The rear of a sheet-metal camera tower must close, yet open for access to cables and screws inside.

Datum: top of the tower's foot plate, at the rear edges of its side walls; x inward, z up.

- Side walls: inner faces at y = ±138, 2 mm thick.
- Clearance holes for M5 screws in both walls at x = 18, z = 59 and 649. Screws are driven from the sides.
- The tower's top plate has its underside at z = 707.
- The closed back should be flush with the walls' rear edges.
- It carries no load beyond its own weight and a hand's push.
- Indoor machine, painted to match.
- Make 12 each year.

Side screws need something to grip inside the walls, so the back is a shallow tray instead of a flat plate. It is laser cut from 2 mm DC01 and folded along both long edges.

The flanges reach 32 mm inward. They carry the screw points at x = 18 and keep the tall sheet from bowing. Each has two 7 mm holes for M5 rivet nuts, since nobody can hold a nut in a closed tower.

Across the flanges the tray measures 274, which is 2 less than the opening. A tray of the full 276 does not go in: four coats of paint of about 0.08 and a rivet nut's head of about 0.4 on each side make it some 1.1 mm too wide. The narrower tray leaves about 0.9 for the fold, which the screws take up by drawing the thin walls in. Even so, the fold must not come out wide, and the paint must stay thin. The tray is 691 high, from z = 12 to 703. The 4 mm left at the top lets it slide in under the top plate.

The part in build123d (millimetres):

```python
"""Tower back. Here x runs outward from the axis of the machine's dial, which the tower faces, and z up from the floor.
The brief's datum lies at x = 690, z = 971, and its x runs the other way."""

from build123d import *

HERE = Location()
RIVET_NUT = {5: (7, 10, 5.5), 6: (9, 11, 6.5), 8: (11, 13, 8)}  # hole, length as set, thread; they take the screws in sheet and tube walls
SHEET, BEND_R = 2, 2  # panels, and the inside radius of their bends


def facing(origin, way, across=None):
    """A place whose z points along way."""
    return Location(Plane(origin, x_dir=across, z_dir=way))


def holes(screws, d, depth, place=HERE):
    """Holes of diameter d from the screws' seats to depth, in the piece that stands at place."""
    with Locations(*[place.inverse() * screw * Pos(0, 0, -depth / 2) for screw in screws]):
        Hole(d / 2, depth / 2)


def nut_holes(screws, m, depth, place=HERE):
    holes(screws, RIVET_NUT[m][0], depth, place)


def folded(path, start, end, plane=Plane.XY, t=SHEET, r=BEND_R):
    """Sheet folded along path, which is the sharp outline of one face; the metal lies to its left. r: one inside radius, or one for each bend."""
    face = [Vector(*p) for p in path]
    ways = [(b - a).normalized() for a, b in zip(face, face[1:])]
    left = [Vector(-w.Y, w.X) for w in ways]
    back = [p + (a + b) * (t / (1 + a.dot(b))) for p, a, b in zip(face, left[:1] + left, left + left[-1:])]
    with BuildSketch(plane.offset(start)) as section:
        Polygon(*face, *back[::-1], align=None)
        for k in range(1, len(face) - 1):
            inside = r[k - 1] if isinstance(r, tuple) else r
            corners = (back[k], face[k]) if ways[k - 1].cross(ways[k]).Z > 0 else (face[k], back[k])
            for corner, radius in zip(corners, (inside, inside + t)):
                fillet(section.vertices().sort_by_distance(corner)[0], radius)
    extrude(section.sketch, amount=end - start, dir=plane.z_dir)


TOP = 965
AT_DIAL = Pos(-290, 0, 0)
CAMERA = 135


def station(angle):
    """x runs outward from the dial's axis."""
    return AT_DIAL * Rot(0, 0, angle)


AT_TOWER = station(CAMERA)
TOWER_X, TOWER_Y, TOWER_TOP, TOWER_FOOT_T = (530, 690), 140, 1680, 6
TOWER_BACK_SCREWS = [AT_TOWER * facing((TOWER_X[1] - 18, side * TOWER_Y, z), (0, side, 0)) for side in (-1, 1) for z in (1030, 1620)]

BACK_PLAY = 1  # on each side, for the paint, the rivet nuts' heads and the fold

x, y = TOWER_X[1], TOWER_Y - SHEET - BACK_PLAY
with BuildPart() as back:
    folded([(x - 32, -y), (x, -y), (x, y), (x - 32, y)], TOP + TOWER_FOOT_T + 12, TOWER_TOP - 6)
    nut_holes(TOWER_BACK_SCREWS, 5, 6, AT_TOWER)

result = back.part
```
